In a spray head, three open channels are closed by a screwed lid. This part seals them from each other and from outside.

Origin: one corner of the recess in which it lies; x across, y along.

- Recess: 35 x 279 mm, 1.2 mm deep, corners rounded 4 mm. The lid closes on the metal round it.
- Channels in its floor, along y from about 5 to 274: 8 mm wide at x = 8.5 (air, 6 bar), 8 mm at x = 19.5 (air, 4 bar), 5 mm at x = 29 (lubricant, 4 bar).
- Each is fed through the lid: 8 mm holes at (8.5, 195.5) and (19.5, 221.5), a 4 mm hole at (29, 248.5).
- A second recess in the head is the mirror image; one part should serve both.
- Water-thinned release agent, and heat from the open die.
- 60 a year.

Heat and release agent call for FKM. The part is flat, so it is cut from 1.5 mm sheet and needs no mould.

In the 1.2 mm recess the lid squeezes it by 0.3 mm, a fifth, and the metal contact keeps the squeeze the same however hard the screws are tightened. Rubber gives way but doesn't shrink, so the outline is 0.75 mm smaller all round, 33.5 x 277.5 mm; the open channels take the rest of the bulge.

One sheet covers all three channels. It seals on the 3 mm lands between them, and on at least 2.7 mm outside them.

The three feed holes are 0.5 mm wider than those in the lid, 8.5, 8.5 and 4.5 mm, so that a slight shift doesn't cover them. Both faces are alike: turned over, the same gasket fits the mirrored recess.

The model, in CadQuery:

```python
"""Lid gasket. The origin lies at mid-thickness; the recess corner from which the brief measures is at x = -17.5, y = -35.5."""

import cadquery as cq

GASKET, GASKET_ROOM = 1.5, 0.75  # the plates meet metal on metal; each gasket lies in a recess that squeezes it by a fifth
LID_RECESS, LID_RECESS_OFF = (-17.5, 17.5, -35.5, 243.5), 23  # x0, x1, y0, y1; one over the galleries of each side
LIQUID_Z = 21.5
SPRAY_Z = 15
BLOW_Z = 6.5
GALLERIES = {"lubricant": (34.5, 5, 7, LIQUID_Z, 3), "spray": (25, 8, 14.5, SPRAY_Z, 4), "blow": (14, 8, 23, BLOW_Z, 5)}  # off centre, width, depth; outlet height, bore
PORTS = {"blow": (14, 160), "spray": (14, 186), "lubricant": (31, 203), "pilot": (13, 213)}  # where the hoses enter the head: off its centre, y
FEEDS = [(GALLERIES["blow"][0], PORTS["blow"][1], 8), (GALLERIES["spray"][0], PORTS["spray"][1], 8), (GALLERIES["lubricant"][0], PORTS["pilot"][1], 4)]  # through the lid

x0, x1, y0, y1 = LID_RECESS
room = GASKET_ROOM
gasket = (
    cq.Workplane("XY")
    .box(x1 - x0 - 2 * room, y1 - y0 - 2 * room, GASKET)
    .edges("|Z")
    .fillet(4)
    .translate(((x0 + x1) / 2, (y0 + y1) / 2, 0))
)
for off, y, d in FEEDS:
    feed = (
        cq.Workplane("XY")
        .center(off - LID_RECESS_OFF, y)
        .circle((d + 0.5) / 2)
        .extrude(GASKET, both=True)
    )
    gasket = gasket.cut(feed)

result = gasket
```
